- Holds the 96 air cylinders of a pipetting head, 12 × 8 at 9 mm pitch.
- Datum: the underside, where the tip cones' collars seat, and the array's centre.
- Cones: spigots 6.28 mm across, 6 mm long. A 5 mm plate below holds them by their collars while tips are stripped; its six M3 screws stand at x = 0 and ±44, y = ±46.
- Pistons: 6 mm, with a 1.5 mm taper at the end. Their ends travel between 7.85 and 53.85 mm. Each runs in a 6 × 1 mm O-ring, covered by a flat plate on top.
- Four 6 mm ejector bolts pass through at (±62, ±30). Springs 9 mm wide and 24.5 mm long sit under their heads, at 62.5 mm.
- Two 10 mm pillars stand on top at (±64, 0).
- Left end: a slide plate 70 mm wide carries the block. Right end: a barcode reader. Long sides: sheet covers.
- Tips press upward with 480 N, or about 940 N if the lift stalls.
- Wiped with 70% ethanol; 150 a year.

All 96 bores must keep their pitch to cones below and pistons above, so I cut them in one block of 6061-T6. It is milled from both sides, the bores are reamed, and it is anodised.

The height adds up along a channel: 6 mm of spigot, 1.85 mm of clearance, 46 mm of travel, 1.5 mm of piston taper, 1.35 mm of reserve and 1.3 mm of seal seat make 58 mm.

One 6.2 mm bore serves both ends. It grips the spigot by 0.08 mm and clears the piston by 0.1 mm all round. The seat is 7.7 mm wide, which squeezes the 1 mm ring to 0.85 mm, or 15%. Between seats 1.3 mm of wall remains.

The outline of 156 × 104 mm leaves room beside the array for pillars and ejectors. Spring bores of 10.6 mm are 20 mm deep.

Four M4 screws hold the left end. If the lower two alone resist a stall, each takes 940 × 78 / 46 / 2 = 797 N, so their threads are 11 mm deep.

The model, in CadQuery:

```python
"""Cylinder block. z = 0 is at the lower ends of the tip cones, 36 mm below the block's underside."""

import cadquery as cq

WELL_PITCH = 9
HEAD = (156, 104)
BLOCK_Z = (36, 94)
BORE = 6.2
SEAL_BORE = 7.7
SPRING_SEAT = 74
PITCH = {3: 0.5, 4: 0.7, 5: 0.8, 6: 1, 8: 1.25}  # metric coarse
CLEAR = {3: 3.4, 4: 4.5, 5: 5.5, 6: 6.6}


def grid(du, dv, at=(0, 0), nu=2, nv=2):
    return [(at[0] + du * (i - (nu - 1) / 2), at[1] + dv * (j - (nv - 1) / 2)) for i in range(nu if du else 1) for j in range(nv if dv else 1)]


WELLS = grid(WELL_PITCH, WELL_PITCH, nu=12, nv=8)
HEAD_SCREWS, HEAD_COVER_SCREWS, READER_SCREWS = grid(32, 24, (0, 60)), grid(144, 0, (0, 86)), grid(28, 0, (0, 70))
PILLARS = grid(128, 0)
EJECTORS = grid(124, 60)
GLAND_SCREWS = grid(44, 92, nu=3)

low, high = BLOCK_Z

# Faces of the block, normals outward; on the sides the local y is the height z
LEFT = cq.Plane((-HEAD[0] / 2, 0, 0), (0, -1, 0), (-1, 0, 0))
RIGHT = cq.Plane((HEAD[0] / 2, 0, 0), (0, 1, 0), (1, 0, 0))
FRONT = cq.Plane((0, -HEAD[1] / 2, 0), (1, 0, 0), (0, -1, 0))
BACK = cq.Plane((0, HEAD[1] / 2, 0), (-1, 0, 0), (0, 1, 0))
DOWN = cq.Plane((0, 0, low), (1, 0, 0), (0, 0, -1))
UP = cq.Plane((0, 0, high), (1, 0, 0), (0, 0, 1))


def holes(body, face, spots, d, depth):
    return body.copyWorkplane(cq.Workplane(face)).pushPoints(spots).circle(d / 2).cutBlind(-depth)


def tapped(body, face, spots, size, depth):
    """Blind threads, drilled three pitches deeper."""
    body = holes(body, face, spots, size - PITCH[size], depth + 3 * PITCH[size])
    return holes(body, face, spots, size, depth)


block = (
    cq.Workplane("XY", origin=(0, 0, low))
    .rect(*HEAD)
    .extrude(high - low)
    .edges("|Z")
    .fillet(6)
)
block = holes(block, UP, EJECTORS, 10.6, high - SPRING_SEAT)
block = tapped(block, UP, GLAND_SCREWS, 3, 9)
block = tapped(block, DOWN, GLAND_SCREWS, 3, 9)
block = holes(block, UP, PILLARS, CLEAR[5], high - low)
block = holes(block, DOWN, PILLARS, 9.5, 46)
block = tapped(block, LEFT, HEAD_SCREWS, 4, 11)
block = tapped(block, RIGHT, READER_SCREWS, 4, 11)
block = tapped(block, BACK, HEAD_COVER_SCREWS, 3, 9)
block = tapped(block, FRONT, HEAD_COVER_SCREWS, 3, 9)
block = holes(block, UP, WELLS + EJECTORS, BORE, high - low)
block = holes(block, UP, WELLS, SEAL_BORE, 1.3)  # O-ring 6 x 1, squeezed 15%

result = block
```
